A swinging cylinder hangs on a pin at the back of a robot's column. One design of cap is wanted for two places, each with a central M12 screw whose head is 18 mm across.

Place 1, at the pin's end. Datum: the outer face of the bearing's inner ring.
- The ring is 50 mm inside and 62 mm outside, and must be clamped on the pin. The pin ends 1 mm below the datum.
- The cylinder's eye turns round it. Its face stands 4 mm above the datum, with an opening 82 mm across its bevelled mouth that the cap should cover without touching.

Place 2, at the column's other side.
- A 3 mm sheet cover with a 15 mm hole lies on a cast boss 89 mm across; the cap holds it down.

In both places the screw is 35 mm long and needs at least 18 mm of thread.

The cap carries only the screw's force. Splash water and dust. 800 a year.

Place 1 sets the shape. A boss of 62 mm, as wide as the inner ring, clamps the ring and nothing that turns. It is 5 mm high, so the wider rim above it passes the eye's face with 1 mm to spare. The rim is 88 mm across and overlaps the 82 mm opening by 3 mm all round, which keeps coarse dirt off the bearing.

At the second place the same boss presses the sheet on to its casting, far outside the 15 mm hole.

The total height is 14 mm. That leaves 21 mm of the screw below the cap, or 18 mm under the sheet. The rim is 9 mm thick, and a bevel takes off its outer corner.

The cap is round with one 13.5 mm hole, so it is turned from C45 bar. Blackening is enough protection for a piece that is easily replaced.

CAD program (build123d, mm):

```python
"""Pivot cap."""

import math
from build123d import *

CLEAR = {3: 3.4, 4: 4.5, 5: 5.5, 6: 6.6, 8: 9, 10: 11, 12: 13.5, 16: 17.5, 24: 26}


def outline(points):
    """A closed sketch through (x, y) points; a third number rounds that corner, and a list is a spline through its points."""
    flat = [q for p in points for q in (p if isinstance(p, list) else [p])]
    strokes, k = [], 0
    for p in points:
        if isinstance(p, list):
            strokes.append((Vector(p[0]), Edge.make_spline([Vector(q) for q in p]), Vector(p[-1])))
            k += len(p)
            continue
        here = Vector(p[:2])
        if len(p) > 2 and p[2]:
            a, b = ((Vector(flat[j % len(flat)][:2]) - here).normalized() for j in (k - 1, k + 1))
            half = math.radians(a.get_angle(b)) / 2
            start, end = here + a * (p[2] / math.tan(half)), here + b * (p[2] / math.tan(half))
            strokes.append((start, Edge.make_three_point_arc(start, here + (a + b).normalized() * (p[2] / math.sin(half) - p[2]), end), end))
        else:
            strokes.append((here, None, here))
        k += 1
    edges = []
    for (_, curve, end), (start, _, _) in zip(strokes, strokes[1:] + strokes[:1]):
        edges += [curve] * (curve is not None) + ([Edge.make_line(end, start)] if (end - start).length > 1e-6 else [])
    return Face(Wire(edges))


def turn(points, at=Plane.XY, mode=Mode.ADD, angle=360):
    """Revolves a half section (r, z) about a work plane's z."""
    return revolve(at.location * (Plane.XZ * outline(points)), Axis(at.origin, at.z_dir), angle, mode=mode)


PIVOT_CAP_OUTSIDE = [(31, 0), (31, 5), (44, 5), (44, 11), (41, 14)]

with BuildPart() as cap:
    turn([(CLEAR[12] / 2, 0), *PIVOT_CAP_OUTSIDE, (CLEAR[12] / 2, 14)])

result = cap.part
```
